Wanted: the wheel that winds a sander's head up and down. It sits level on top of a vertical screw.

Datum is the shoulder that the hub stands on. Above it the screw has a seat 13.96 mm in diameter and 19 mm long, with a 5 x 5 x 16 mm key that starts 1.5 mm up and stands 2 mm out of the seat. Above that, an M12 nut and washer clamp the hub. Below it, a fixed cap 40 mm in diameter comes within 1 mm, and bolt heads on a 55 mm circle come within 5.5 mm. The frame's roof is 18 mm below.

A bought revolving handle with an M8 x 11 thread stands upright on the wheel, 67 mm from the axis. Winding takes about 10 N there, but people will push with 100 N against the end stops. Fingers must fit under the rim. 1,500 a year.

A dished wheel with a hub, ribs and a crank boss is one injection moulding, and 1,500 a year can carry the tool. Glass-filled nylon (PA6-GF30) is stiff enough for the key to drive directly. At 100 N the torque is 6.7 N m, or 960 N at the seat. On the key's flat side, about 2 x 11 mm, that is 44 MPa.

The rim is 158 mm across, which puts the crank boss just inside it. Its lower edge is 19 mm above the shoulder, so fingers have 37 mm above the roof.

The hub is 19.5 mm high, 0.5 mm more than the seat, so the nut clamps the hub and not the screw.

Walls are about 3.5 mm, and the hub is cored from below to avoid sink marks. Six 3 mm ribs stiffen the dish, and one runs into the crank boss. The bore is reamed to 14 mm after moulding, and the boss is drilled 9 mm for a threaded insert.

CAD program (FreeCAD, mm):

```python
"""Handwheel."""

import math

import FreeCAD as App
import Part
from FreeCAD import Vector

DRAFT = 1.5
HUB_H, RIM_D, RIM_SPAN, CRANK_R, HUB_BORE = 19.5, 158, (19, 40), 67, 14
DISH = [(22, HUB_H), (50, 31), (56, RIM_SPAN[1])]
HUB_KEYWAY = (5.05, HUB_BORE / 2 + 2.3)
AXIS = Vector(0, 0, 1)


def outline(*corners):
    """A face through corners (u, v), rounded at those that give a radius: (u, v, r).

    The first corner is always sharp.
    """
    points = [Vector(c[0], 0, c[1]) for c in corners]
    edges = []
    last = points[0]
    for i in range(1, len(points)):
        corner = points[i]
        if len(corners[i]) == 2:
            edges.append(Part.LineSegment(last, corner).toShape())
            last = corner
            continue
        r = corners[i][2]
        back = (points[i - 1] - corner).normalize()
        ahead = (points[(i + 1) % len(points)] - corner).normalize()
        half = back.getAngle(ahead) / 2
        start = corner + back * (r / math.tan(half))
        end = corner + ahead * (r / math.tan(half))
        middle = corner + (back + ahead).normalize() * (r / math.sin(half) - r)
        edges.append(Part.LineSegment(last, start).toShape())
        edges.append(Part.Arc(start, middle, end).toShape())
        last = end
    edges.append(Part.LineSegment(last, points[0]).toShape())
    return Part.Face(Part.Wire(edges))


def turned(*profile):
    return outline(*profile).revolve(Vector(0, 0, 0), AXIS, 360)


def handwheel_moulding():
    r, (low, top), wall = RIM_D / 2, RIM_SPAN, 3.5

    # ribs
    rib_start, rib_end = 8, r - 2
    half_top = 3 / 2
    half_bottom = half_top - top * math.tan(math.radians(0.6))
    section = Part.makePolygon([
        Vector(rib_start, -half_bottom, 0),
        Vector(rib_start, half_bottom, 0),
        Vector(rib_start, half_top, top),
        Vector(rib_start, -half_top, top),
        Vector(rib_start, -half_bottom, 0),
    ])
    rib = Part.Face(section).extrude(Vector(rib_end - rib_start, 0, 0))
    ribs = [rib.rotated(Vector(0, 0, 0), AXIS, 60 * i) for i in range(6)]
    rib_space = turned(
        (0, 0), (19, 0), (19, 12), (r, low + 4), (r, top - 2), *[(u, v - 2) for u, v in DISH[::-1]], (0, HUB_H - 2)
    )
    # turned by half a pitch, so that its seam falls between two ribs
    rib_space = rib_space.rotated(Vector(0, 0, 0), AXIS, 30)
    ribs = [rib.common(rib_space) for rib in ribs]

    body = turned(
        (0, 0), (0, HUB_H), DISH[0], (*DISH[1], 8), (*DISH[2], 2), (r - 0.5, top, 3), (r, low), (r - 3, low),
        (r - 3.7, top - wall, 1.5), (58, top - wall, 1), (52.3, 28, 10),
        (20.3, HUB_H - 4.5, 1.5), (20, 0), (17.5, 0), (17.2, HUB_H - wall), (11.8, HUB_H - wall), (11.5, 0),
    )
    crank_boss = Part.makeCone(
        16 / 2 - 13 * math.tan(math.radians(DRAFT)), 16 / 2, 13, Vector(-CRANK_R, 0, top - 2 - 13)
    )
    return body.multiFuse(ribs + [crank_boss])


width, floor = HUB_KEYWAY
low, top = RIM_SPAN

hub_bore = Part.makeCylinder(HUB_BORE / 2, HUB_H)
crank_hole = Part.makeCylinder(9 / 2, top - low, Vector(-CRANK_R, 0, low))
keyway = Part.makeBox(floor, width, HUB_H, Vector(0, -width / 2, 0))

result = handwheel_moulding().cut(hub_bore).cut(crank_hole).cut(keyway).removeSplitter()
Part.show(result)
```
